Two cast covers close the sides of a welding robot's forearm over a belt drive and a wiring space, and each needs a seal against dust, spray and the odd smear of grease. From the wrist axis, a cover's rim has a round nose of 43 mm radius, runs straight back 86 mm high, and ends 164 mm behind the axis in corners of 30 mm radius. Its wall is 3.5 mm thick, but round the nose it is milled out to 81 mm diameter for the first 4 mm from the rim, which leaves 2.5 mm there. On the belt's side this clears a fixed bearing cap, 78 mm across and centred on the wrist axis, that stands 1 mm proud of the forearm's face. The belt runs 6 mm out from that face. Six M3 screws pass through posts inside the wall, 30, 80 and 134 mm behind the axis and 37.5 mm above and below it. With the screws tight, 0.85 mm remains between cover and forearm. The maker uses 800 a year.

A flat seal cut from sheet fits both faces, and the laser needs no cutting die. NBR stands up to grease. I take 1 mm sheet, which the 0.85 mm gap squeezes by 15%: enough to fill the faces' roughness without bowing the cover between its screws.

The outside follows the rim. Round the nose the band is 3.5 mm wide. The cover's rim bears on the outer 2.5 mm, and the inner 1 mm shows inside it as a flat lip. That lip clears the bearing cap by 0.5 mm, and the belt runs 5 mm further out. Along the straight sides it widens to 10.5 mm, so that the 3.4 mm screw holes lie within the rubber and each post bears on it. The tail is 5 mm wide.

The shape is the same above and below its centreline, so one gasket fits either side of the forearm and can't be put in the wrong way up.

The part in FreeCAD (millimetres):

```python
"""Fork gasket."""

import math
import FreeCAD as App
import Part
from FreeCAD import Vector

CLEARANCE = {3: 3.4, 4: 4.5, 5: 5.5, 6: 6.6, 8: 9, 10: 11}


def outline(points):
    """A face through corners (x, y, radius)."""
    ring = list(points)
    turns = []
    for before, here, after in zip(ring[-1:] + ring[:-1], ring, ring[1:] + ring[:1]):
        p, r = Vector(here[0], here[1], 0), here[2]
        a = (Vector(before[0], before[1], 0) - p).normalize()
        b = (Vector(after[0], after[1], 0) - p).normalize()
        half = a.getAngle(b) / 2
        middle = (a + b).normalize()
        turns.append((p + a * (r / math.tan(half)), p + middle * (r / math.sin(half) - r), p + b * (r / math.tan(half))))
    edges = []
    for turn, following in zip(turns, turns[1:] + turns[:1]):
        edges.append(Part.Arc(*turn).toShape())
        if (turn[-1] - following[0]).Length > 1e-6:
            edges.append(Part.LineSegment(turn[-1], following[0]).toShape())
    return Part.Face(Part.Wire(edges))


FORK_COVER = [(43, 43, 43), (-164, 43, 30), (-164, -43, 30), (43, -43, 43)]  # about the wrist axis
FORK_COVER_WALL = 3.5
GASKET_T = 1
FORK_SPOTS = [(x, z) for x in (-134, -80, -30) for z in (37.5, -37.5)]


def fork_cover_inside(wall):
    return [(x - math.copysign(wall, x), z - math.copysign(wall, z), r - wall) for x, z, r in FORK_COVER]


def fork_gasket():
    """Follows the cover's rim, and is wider along its screws."""
    nose = fork_cover_inside(FORK_COVER_WALL)[0]
    half = [nose, (-20, nose[1], 2), (-26, 32.5, 2), (FORK_COVER[1][0] + 5, 32.5, 22)]
    window = half + [(x, -y, r) for x, y, r in half[::-1]]
    up = Vector(0, 0, GASKET_T)
    gasket = outline(FORK_COVER).extrude(up).cut(outline(window).extrude(up))
    for x, y in FORK_SPOTS:
        gasket = gasket.cut(Part.makeCylinder(CLEARANCE[3] / 2, GASKET_T + 2, Vector(x, y, -1)))
    return gasket.removeSplitter()


result = fork_gasket()
Part.show(result)
```
